Design the inner half of a toy robot's left forearm, which closes on an outer half round elbow and wrist and must bear 5 N when the robot is lifted by its hand. From the elbow's axis and the seam plane, the upper arm's tongue is 8 mm wide with an eye 10.6 mm across, reaches 4.2 mm inward and swings so that the elbow opens from 84° to 134°; the outer half brings a 4.9 mm pin that reaches 4.8 mm inward, and a 4.3 mm spigot 0.6 mm long at 31.3 mm forward and 5.2 mm down, both tapped by 2.2 mm screws with 4.2 mm heads. The hand turns on an axis 11 mm down, with a 7.4 mm neck at the forearm's end 39.5 mm forward and a 10 mm flange from 2 to 3 mm behind it, then a 4 mm tail with an O-ring 4 x 1 centred 3.9 mm behind the forearm's end, whose friction must hold the hand as it is posed, and a guard of 11.75 mm inner radius round that axis has 2 mm pegs 19.5 and 29.5 mm forward, 14.2 mm down; 100,000 a year.

Two joints have to be caught at once, so this half is a shell that simply closes over them: ABS, moulded, with 1.8 mm walls. At the elbow it ends in half a barrel of 8 mm radius. A boss inside stops 4.2 mm from the seam and bears on the tongue. The pin's end enters it by 0.6 mm, so the screw only clamps and the pin takes the side load. The slot's edges are the elbow's stops.

At the wrist a half-bore with 0.12 mm of play round the neck opens into room for the flange, and a 1.4 mm rib behind it, bored to 5.64 mm, squeezes the O-ring on the hand's tail by 0.18 mm all round, which steadies the hand and holds its pose. The end wall holds the 5 N pull on the flange.

Both screw heads sink into wells 5 mm wide, on floors that are 1.4 mm thick under the sockets. The guard's pegs pass through 2.15 mm holes to flats inside, where they can be staked before the arm is closed. Fine grooves round the sleeve are there for looks.

CAD program (build123d, mm):

```python
"""Forearm inner left."""

import math
from bisect import bisect
from functools import cache
from itertools import accumulate
from build123d import *

LEFT = 1
INNER = -1
THIN_WALL = 1.5  # round the elbow screw's well
DRAFT = 1.0
CORE_DRAFT = 0.75  # bosses, ribs and wells
SEAT_DRAFT = 0.6  # bores and faces that fit
SEAM_DRAFT = 2.5  # sculpted skins where they meet at a seam
END_DRAFT = 1.5  # their flat ends
PEG_HOLE_D = 2.15
STAKE_LAND_D = 4.3
CLEAR_D = 2.5
BOSS_D = 4.4
WELL_D = 5.0
WELL_WALL = 1.2
FOREARM_L, FOREARM_DROP = 39.5, 11  # elbow to cuff, and the forearm's axis below the elbow
ELBOW_POSE = 37  # short of a right angle
ELBOW_RANGE = (-7, 43)
ARM_WALL, ARM_FLOOR, SPIGOT = 1.8, 2.0, 0.6  # the bosses of one half reach into the other
BARREL_R, BARREL_HALF_L = 8, 10.6
TONGUE_T, TONGUE_W, EYE_R, ELBOW_PIN_D = 4.2, 8, 5.3, 5  # each half's leaf
FOREARM = ((-39.5, -22, 0, 11, 2), (-35, -22.6, 0.6, 11.6, 2), (-25, -22.7, 0.7, 11.7, 2), (-15, -22.5, -0.2, 11.4, 2), (-8, -21.2, -2.5, 9.8, 2.3), (0, -19.5, -2.5, 8.8, 2.8), (5, -17.8, -1.5, 8, 2.8), (7.6, -15.5, -1.2, 6.2, 2.8))
CUFF_RINGS = (-35.8, -26.5)
FOREARM_STRIP = (-25.8, -9, 4.2, 0.5)  # the raised strip on top: both ends, half width, height
FOREARM_SCREW = (-31.3, -5.2)
PAD_Y = -24.5
PAD_TOP = 3.0
PAD_PEGS, PAD_PEG_DROP, PAD_LAND = 10, 3.2, 8.9  # pitch, height under the axis, and the land of their heads
WRIST_D, WRIST_RING, WRIST_SQUEEZE, WRIST_RIB = 4, 1.0, 0.18, (3.2, 4.6)  # the peg's tail carries an O-ring 4 x 1
WRIST_NECK_D = 7.4
WRIST_BLEND = 0.6
X, Y, Z = Vector(1, 0, 0), Vector(0, 1, 0), Vector(0, 0, 1)


def tan(degrees):
    return math.tan(math.radians(degrees))


def polar(r, degrees):
    return r * math.cos(math.radians(degrees)), r * math.sin(math.radians(degrees))


def sideways(half):
    """The axes of an arm's half: backward, up, and out of its mould."""
    return Y, Z, X * half


def spot(axes, u, v, h):
    return axes[0] * u + axes[1] * v + axes[2] * h


@cache
def slopes(rows):
    rates = [[(q - p) / (b[0] - a[0]) for p, q in zip(a, b)] for a, b in zip(rows, rows[1:])]
    return [rates[0], *([2 * p * q / (p + q) if p * q > 0 else 0 for p, q in zip(a, b)] for a, b in zip(rates, rates[1:])), rates[-1]]


def between(rows, u):
    """The row at u, on curves through the given rows that never overshoot them."""
    u = min(max(u, rows[0][0]), rows[-1][0])
    k = min(bisect([row[0] for row in rows], u), len(rows) - 1) - 1
    step = rows[k + 1][0] - rows[k][0]
    t = (u - rows[k][0]) / step
    return [(1 - t) ** 2 * ((1 + 2 * t) * a + t * step * p) + t * t * ((3 - 2 * t) * b + (t - 1) * step * q)
            for a, b, p, q in zip(rows[k], rows[k + 1], slopes(rows)[k], slopes(rows)[k + 1])][1:]


def section(rows, u, grow):
    """Middle, half width, depth, fullness and lean of a skin that is grown (or shrunk) all round."""
    near = [(between(rows, u + along), across) for along, across in (polar(grow, a) for a in range(0, 181, 10))]
    pick = max if grow > 0 else min
    low, high, depth = (pick(s * row[k] + across for row, across in near) for k, s in enumerate((-1, 1, 1)))
    half = (high + low) / 2
    return (high - low) / 2, half, depth, between(rows, u)[3], min(tan(SEAM_DRAFT) * depth, half / 2)


def spaced(places, steps, count):
    """count places that lie at even steps along a curve."""
    run = [0, *accumulate(steps)]
    picks = [(min(bisect(run, s := run[-1] * k / (count - 1)), len(steps)) - 1, s) for k in range(count)]
    return [places[i] + (places[i + 1] - places[i]) * (s - run[i]) / steps[i] for i, s in picks]


@cache
def arch(n, aspect):
    """Points at even steps over a half superellipse."""
    point = lambda t: (math.copysign(abs(math.cos(t)) ** (2 / n), math.cos(t)), round(abs(math.sin(t)), 12) ** (2 / n))
    turns = [math.pi * (1 - math.cos(k * math.pi / 200)) / 2 for k in range(201)]
    fine = [(v, h * aspect) for v, h in map(point, turns)]
    return [point(t) for t in spaced(turns, [math.dist(a, b) for a, b in zip(fine, fine[1:])], 15)]


def skin(rows, axes, grow=0.0):
    """A half body lofted through its rows; it reaches 1 mm past the seam, and its ends have draft."""
    first, last = rows[0][0] - grow, rows[-1][0] + grow
    fine = [first + (last - first) * k / 60 for k in range(61)]
    sizes = [section(rows, u, grow)[1:3] for u in fine]
    steps = [math.hypot(fine[1] - first, max(abs(p - q) for p, q in zip(a, b))) for a, b in zip(sizes, sizes[1:])]
    wires = []
    for u in spaced(fine, steps, min(max(round(sum(steps) / 5), 7), 17)):
        middle, half, depth, n, lean = section(rows, u, grow)
        shear = tan(END_DRAFT) * (1 - 2 * (u - first) / (last - first))
        at = lambda v, h: spot(axes, u + shear * h, middle + v, h)
        points = [at((half - lean * h) * v, (depth + 1) * h - 1) for v, h in arch(n, (depth + 1) / half)]
        step = sum((a - b).length for a, b in zip(points, points[1:])) / 14
        ends = [(at(-lean, way * (depth + 1)) - at(0, 0)).normalized() * step for way in (1, -1)]
        wires.append(Wire([Edge.make_spline(points, ends, parameters=list(range(15)), scale=False), Edge.make_line(points[-1], points[0])]))
    return Solid.make_loft(wires)


def inset(outline, by):
    """The outline moved inward."""
    ring = [Vector(*p[:2]) for p in outline]
    turn = math.copysign(1, sum(a.cross(b).Z for a, b in zip(ring, ring[1:] + ring[:1])))
    normals = [Z.cross(b - a).normalized() * turn for a, b in zip(ring, ring[1:] + ring[:1])]
    moved = [p + (a + b) * (by / max(1 + a.dot(b), 0.4)) for p, a, b in zip(ring, normals[-1:] + normals, normals)]
    return tuple((p.X, p.Y, *old[2:]) for p, old in zip(moved, outline))


def loop(outline, axes, level):
    """The outline as a wire, at one height or lying on a skin."""
    corners = [k for k, p in enumerate(outline) if len(p) == 2]
    edges = []
    for a, b in zip(corners, corners[1:] + [corners[0] + len(outline)]):
        run = [outline[k % len(outline)][:2] for k in range(a, b + 1)]
        if callable(level) and len(run) == 2:
            run = [[p + (q - p) * k / 4 for p, q in zip(*run)] for k in range(5)]
        points = [spot(axes, u, v, level(u, v) if callable(level) else level) for u, v in run]
        knots = [0, *accumulate(math.dist(p, q) for p, q in zip(run, run[1:]))]
        edges.append(Edge.make_line(*points) if len(run) == 2 else Edge.make_spline(points, parameters=[k / knots[-1] for k in knots]))
    return Wire(edges)


def prism(outline, axes, low=-1.0, high=45.0, draft=DRAFT, true_at=None):
    """The outline drawn out of the mould; it narrows by the draft, and is true to size at true_at."""
    true_at = low if true_at is None else true_at
    if not draft:
        return Solid.extrude(Face(loop(outline, axes, low)), axes[2] * (high - low))
    return Solid.make_loft([loop(inset(outline, (h - true_at) * tan(draft)), axes, h) for h in (low, high)], ruled=True)


def oblong(u0, u1, v0, v1):
    return (u0, v0), (u1, v0), (u1, v1), (u0, v1)


def post(axes, at, d, start, end, draft=CORE_DRAFT):
    """A boss, peg or hole of diameter d at start, that widens by the draft toward end."""
    plane = Plane(spot(axes, *at, start), z_dir=axes[2] * math.copysign(1, end - start), x_dir=axes[0])
    length = abs(end - start)
    return Solid.make_cone(d / 2, d / 2 + length * tan(draft), length, plane) if draft else Solid.make_cylinder(d / 2, length, plane)


def turned(profile, plane=Plane.XY):
    """A profile of radii and heights, revolved about the plane's z."""
    axes = plane.x_dir, plane.z_dir, plane.y_dir
    return Solid.revolve(Face(loop(profile, axes, 0)), 360, Axis((0, 0, 0), plane.z_dir)).translate(plane.origin)


def beyond(axes, level=0.0):
    """All that lies behind a level: by default, the other half's side of the seam."""
    return prism(oblong(-120, 120, -120, 240), axes, level - 60, level, 0)


def stud_land(axes, at, land):
    """The pad inside a shell that a stud is staked on."""
    return post(axes, at, STAKE_LAND_D - 0.2, land, 45)


def stud_hole(axes, at, land, room=6):
    """A stud's hole, and the room for its head."""
    return [post(axes, at, PEG_HOLE_D, land - 1, 45, 0), post(axes, at, STAKE_LAND_D, land, land - room, DRAFT)]


def along_x(side=LEFT, at=(0, 0, 0)):
    return Plane(at, x_dir=Y * side, z_dir=X * side)


def screw_wells(axes, places):
    return [post(axes, at, WELL_D + 2 * WELL_WALL, -0.5, 45) for at in places]


def sockets(places):
    return [post(sideways(INNER), at, BOSS_D, -1, SPIGOT, 0) for at in places]


def sleeve(half, grow=0.0):
    return skin(FOREARM, sideways(half), grow)


def wrist_plane():
    """z points out of the cuff."""
    return Plane((0, -FOREARM_L, -FOREARM_DROP), x_dir=X, z_dir=-Y)


def forearm(half, grow=0.0):
    """One half of a forearm with the elbow's barrel, as a solid."""
    axes = sideways(half)
    r, end = BARREL_R + grow, BARREL_HALF_L + grow
    with BuildPart() as part:
        add(sleeve(half, grow))
        if grow == 0:
            ring = sleeve(half, -0.35)
            add([prism(oblong(y - 0.3, y + 0.3, -FOREARM_DROP + PAD_TOP + 0.5, 3), axes, -0.7, 15, -CORE_DRAFT) - ring for y in CUFF_RINGS[1:]], mode=Mode.SUBTRACT)
            add(prism(oblong(CUFF_RINGS[0] - 0.3, CUFF_RINGS[0] + 0.3, -26, 3), axes, -0.7, 15, -CORE_DRAFT) - ring, mode=Mode.SUBTRACT)
            first, last, half_width, rise = FOREARM_STRIP
            add(sleeve(half, rise) & prism(oblong(first, last, -FOREARM_DROP, 5), axes, -0.7, half_width))
        add(turned(((0, -0.8), (r, -0.8), (r - 0.3, end - 1.8), (r - 0.8, end - 0.6, 0), (r - 2, end), (0, end)), along_x(half)))
        add(beyond(axes, 0 if grow == 0 else -0.4), mode=Mode.SUBTRACT)
    return part.part


def pad_pegs(y=PAD_Y, z=-FOREARM_DROP):
    return [(y + s * PAD_PEGS / 2, z - PAD_PEG_DROP) for s in (-1, 1)]


def forearm_openings(half):
    """The slot that the upper arm's tongue swings in, the wrist's bore and the holes for the pad."""
    axes, ends = sideways(half), [90 - ELBOW_POSE + a for a in ELBOW_RANGE]
    corner = lambda a, s, r: tuple(p + q for p, q in zip(polar(r, a), polar(s * TONGUE_W / 2, a + 90)))
    slot = corner(ends[0], -1, 3), corner(ends[0], -1, 12), corner(ends[1], 1, 12), corner(ends[1], 1, 3)
    neck, ring = WRIST_NECK_D / 2 + 0.12, WRIST_D / 2 + WRIST_RING - WRIST_SQUEEZE
    bore = ((0, 1), (neck + WRIST_BLEND + 1, 1), (neck, -WRIST_BLEND), (neck, -2.6), (ring, -2.6), (ring, -WRIST_RIB[1] - 1), (0, -WRIST_RIB[1] - 1))
    holes = [hole for at in pad_pegs() for hole in stud_hole(axes, at, PAD_LAND, 3)]
    return [prism(slot, axes, -1, TONGUE_T + 0.3, SEAT_DRAFT, 0) - post(axes, (0, 0), 2 * EYE_R, -2, 7, 0), turned(bore, wrist_plane()), *holes]


def wrist_rib(half):
    return prism(oblong(WRIST_RIB[0] - FOREARM_L, WRIST_RIB[1] - FOREARM_L, -26, 3), sideways(half), -0.5, 15, -SEAT_DRAFT, 3)


@cache
def make_forearm_inner_left():
    axes = sideways(INNER)
    with BuildPart() as room:
        add(forearm(INNER, -ARM_WALL))
        add([*screw_wells(axes, [FOREARM_SCREW]), wrist_rib(INNER), post(axes, (0, 0), WELL_D + 2 * THIN_WALL, TONGUE_T, 15)], mode=Mode.SUBTRACT)
        add([stud_land(axes, at, PAD_LAND) for at in pad_pegs()], mode=Mode.SUBTRACT)
    with BuildPart() as part:
        add(forearm(INNER))
        add(room.part, mode=Mode.SUBTRACT)
        add([*forearm_openings(INNER), *sockets([FOREARM_SCREW]), post(axes, (0, 0), ELBOW_PIN_D, 0, TONGUE_T + SPIGOT, 0)], mode=Mode.SUBTRACT)
        add([post(axes, FOREARM_SCREW, WELL_D, ARM_FLOOR, 15), post(axes, (0, 0), WELL_D, TONGUE_T + ARM_FLOOR, 15)], mode=Mode.SUBTRACT)
        add([post(axes, at, CLEAR_D, -1, TONGUE_T + ARM_FLOOR + 1, 0) for at in (FOREARM_SCREW, (0, 0))], mode=Mode.SUBTRACT)
    return part.part


result = make_forearm_inner_left()
```
